Twelve M3 cap screws bolt a robot's cast aluminium link to the output of its elbow reducer. Their heads need something to bear on, because the casting (A356) is too soft for them.

- Screws: equally spaced on a 52 mm circle, each tightened to about 3.3 kN; heads 5.5 mm across and 3 mm high.
- Seat: the flat floor of a round pocket, 60 mm across. The floor is closed in the middle.
- A cover plate lies 7 mm from that floor; heads must stay clear of it.
- Joint torque: 23 N m at peak, reversing.
- The pocket is dry and closed.
- One per robot, 1,000 robots a year.

Directly on the casting, each head would press on 14.7 mm² round its 3.4 mm hole: 3,300 / 14.7 = 225 MPa, more than A356 stands. One common ring spreads that, and is quicker to fit than twelve washers.

S355 steel takes the pressure under the heads. The ring is flat, so it is laser cut, tumbled and blackened, which adds next to no thickness under the screws.

The pocket limits the outside to 59.4 mm, so I take the width inward, to a 37.2 mm bore. The ring then bears on about 1,575 mm², and the twelve screws together press the casting with 25 MPa on average.

It is 3 mm thick. With 3 mm heads, 1 mm remains under the cover plate. Twelve plain 3.4 mm holes complete it.

The part in CadQuery (millimetres):

```python
"""Elbow clamp ring."""

import cadquery as cq

CLEAR = {3: 3.4, 4: 4.5, 5: 5.5, 6: 6.6, 8: 9}
output_circle = 52
GEAR_BOLTS = 12
CLAMP_T = 3
CLAMP_W = 7.4

result = (
    cq.Workplane("XY")
    .circle((output_circle + CLAMP_W) / 2)
    .circle((output_circle - 2 * CLAMP_W) / 2)
    .extrude(CLAMP_T)
    .faces(">Z")
    .workplane(origin=(0, 0, CLAMP_T))
    .polarArray(output_circle / 2, 0, 360, GEAR_BOLTS)
    .hole(CLEAR[3])
)
```
